Turning this spindle lets air into a pump's vacuum line, and so sets the vacuum. It must change the flow gradually over four turns, stay where it is left, and shut tight. Heights are from the panel's outer face, minus meaning behind it.

- **Housing:** M10 x 1 thread from +5 to -11, then a 9 mm bore, which narrows to 8 mm from -20 to -32. There the edge of a 3 mm hole is the seat. Air comes in from the side at -30.
- **Seal:** an O-ring, 5.5 x 1.5, above the air hole. It must stay in the 8 mm bore throughout.
- **Stop:** an M4 screw crosses at -16, its tip 2.5 mm from the axis. It must end the opening after 4 mm.
- **Knob:** pressed on from +8 to +16 when shut; bore 6 mm.

Fingers apply up to 0.3 N·m. We build 1,500 a year.

Flow has to grow slowly, so the tip is a slim cone of 30°. One turn lifts it 1 mm and frees about 2.3 of the hole's 7.1 mm²; two turns free 4.1. After four the tip has left the hole.

I turn it from brass. Cone, grooves and thread are cut in one chucking, so that the cone runs true to the seat.

The O-ring sits in a groove of 5.5 mm diameter, from -26.5 to -24.5. In the 8 mm bore it is squeezed 17%, and its friction holds the setting. Raised by 4 mm, the groove ends at -20.5, still inside that bore.

A second groove, 4.6 mm in diameter, clears the stop screw's tip by 0.2 mm. Its lower edge lies at -22 and meets the screw's flank at -18, after exactly 4 mm.

At least 10 mm of thread stays engaged. The 6 mm stem is knurled, so the pressed-on knob can't slip.

The model, in CadQuery:

```python
"""Regulator needle."""

import cadquery as cq

REG_SEAT = -32
REG_THREAD = 10
REG_BORE = 8
ORIFICE = 3
REG_TURNS = 4
REG_STOP_D = 4
REG_STOP_Z = -16
KNOB_SHAFT = 6
NEEDLE = [(1.4, REG_SEAT - 3), (ORIFICE, REG_SEAT), (5.4, REG_SEAT + 4.5), (REG_BORE - 0.1, REG_SEAT + 4.5), (REG_BORE - 0.1, -10), (REG_THREAD, -9),
          (REG_THREAD, 7), (REG_THREAD - 2, 8), (KNOB_SHAFT, 8), (KNOB_SHAFT, 15.5), (KNOB_SHAFT - 1, 16)]
NEEDLE_GROOVES = [(5.5, REG_SEAT + 5.5, REG_SEAT + 7.5), (4.6, REG_STOP_Z - REG_STOP_D / 2 - REG_TURNS, REG_STOP_Z + REG_STOP_D / 2 + 0.5)]


def turned(points):
    """A closed outline of (diameter, z), revolved about z."""
    return (
        cq.Workplane("XZ")
        .polyline([(d / 2, z) for d, z in points])
        .close()
        .revolve(360, (0, 0, 0), (0, 1, 0))
    )


result = turned([(0, NEEDLE[0][1]), *NEEDLE, (0, NEEDLE[-1][1])])
for d, z0, z1 in NEEDLE_GROOVES:
    groove = cq.Workplane("XY", origin=(0, 0, z0)).circle(2 * d).circle(d / 2).extrude(z1 - z0)
    result = result.cut(groove)
```
